Slush must stay out of the electrics in the back of a wooden post, which two panels of 3 mm ASA plastic close. Heights are from the post's foot, x from its centre line, to the left as seen from the back. The panels are 87 mm wide and together run from 108 to 497 mm, lapping at 276 to 281. They sit 1 mm off the wood. Screws of 3 mm pass at x = ±35 at heights 303, 380 and 491, and at (0, 114). Openings to leave free are the cells (x -34 to 26, 133 to 266), board (-28 to 23, 322 to 426), motor (0.5 to 39.5, 393 to 482), the ear of the motor's plate (-24 to 12, 434 to 482), the pivot nut (-27 to -5, 289 to 311) and a 4.7 mm stop pin at (17.6, 309.9), plus a finger notch in the edge (from x = 31.5 outwards, 238 to 260). A lead channel, x 0.5 to 12.5, crosses behind the lap. The lower panel comes off often, at -20 °C. 150 stands a year, one set each.

One frame under both panels leaves no joint to leak where they lap. It is laser cut from self-adhesive, closed-cell EPDM sponge, which stays soft in frost and takes up no water. The adhesive keeps it on the post when the lower panel comes off.

The sponge is 1.5 mm thick and is squeezed to the 1 mm gap, a third of its thickness. That is too much for 3 mm ASA with so few screws. At about 0.025 MPa the two 5 mm sides push on the lower panel with 0.25 N/mm, which would bow it by 6 mm over the 167 mm from its screw to the lap. Only 0.5 mm of squeeze is there to take that up, so halfway up the sponge would hardly be pressed and slush could get in. The upper panel would bow by 2 mm between its screws 380 and 491 mm up. The panels' designer is therefore asked to make both of 3 mm aluminium instead, in the same outline and with the same lap. It bows by 0.2 mm at most, which leaves the sponge at least 0.3 mm of squeeze, and adds about 165 g to a stand. The sponge is drawn for these stiffer panels.

The outline follows the panels, 87 x 389 mm. An 18 mm bar, from 267 to 285 mm up, runs across behind the lap and bridges the lead channel. The sides are 14.5 mm wide at the screws 303 and 380 mm up. They narrow to 4 mm beside the motor, whose room comes close to the edge, and to 5 mm beside the cells. The finger notch is cut out of the edge, with a strip of at least 4.5 mm left to seal round it. Inner corners have a 3 mm radius, so that the sponge doesn't tear from them.

The model, in FreeCAD:

```python
"""Gasket. x and y are the brief's, drawn as seen from the post's front. The face at z = 1.5 has the adhesive and lies on the wood."""

import FreeCAD as App
import Part
from FreeCAD import Vector

FINGER_NOTCH = (31.5, 56, 238, 260, 18, 5.5)
COVER_W = 87
COVER_R = 4
COVER_Y = (276, 497)
DOOR_Y = (108, 281)
COVER_SCREWS = [(x, y) for y in (303, 380, 491) for x in (-35, 35)]
DOOR_SCREW = (0, 114)
GASKET_T = 1.5
GASKET_R = 3
GASKET_CUTS = [(-29, 29, 285, 484), (0, 39.5, 390, 484), (-38.5, 27, 232, 267), (-38.5, 38.5, 132, 232), FINGER_NOTCH[:4]]  # x from, x to, y from, y to
CLEAR_3 = 3.4


def plate(x0, x1, y0, y1):
    return Part.makeBox(x1 - x0, y1 - y0, GASKET_T, Vector(x0, y0, 0))


def rounded(solid, r):
    """A plate with the same radius at each corner."""
    corners = [e for e in solid.Edges if e.BoundBox.ZLength > GASKET_T / 2]
    return solid.makeFillet(r, corners)


def make_gasket():
    """One frame under cover and door. Its bar closes the wire way behind their joint."""
    side = COVER_W / 2
    frame = rounded(plate(-side, side, DOOR_Y[0], COVER_Y[1]), COVER_R)

    cuts = [plate(*c) for c in GASKET_CUTS]
    windows = cuts[0].multiFuse(cuts[1:]).removeSplitter()
    for window in windows.Solids:
        frame = frame.cut(rounded(window, GASKET_R))

    for x, y in COVER_SCREWS + [DOOR_SCREW]:
        frame = frame.cut(Part.makeCylinder(CLEAR_3 / 2, GASKET_T, Vector(x, y, 0)))
    return frame


gasket = make_gasket()

result = gasket
Part.show(result)
```
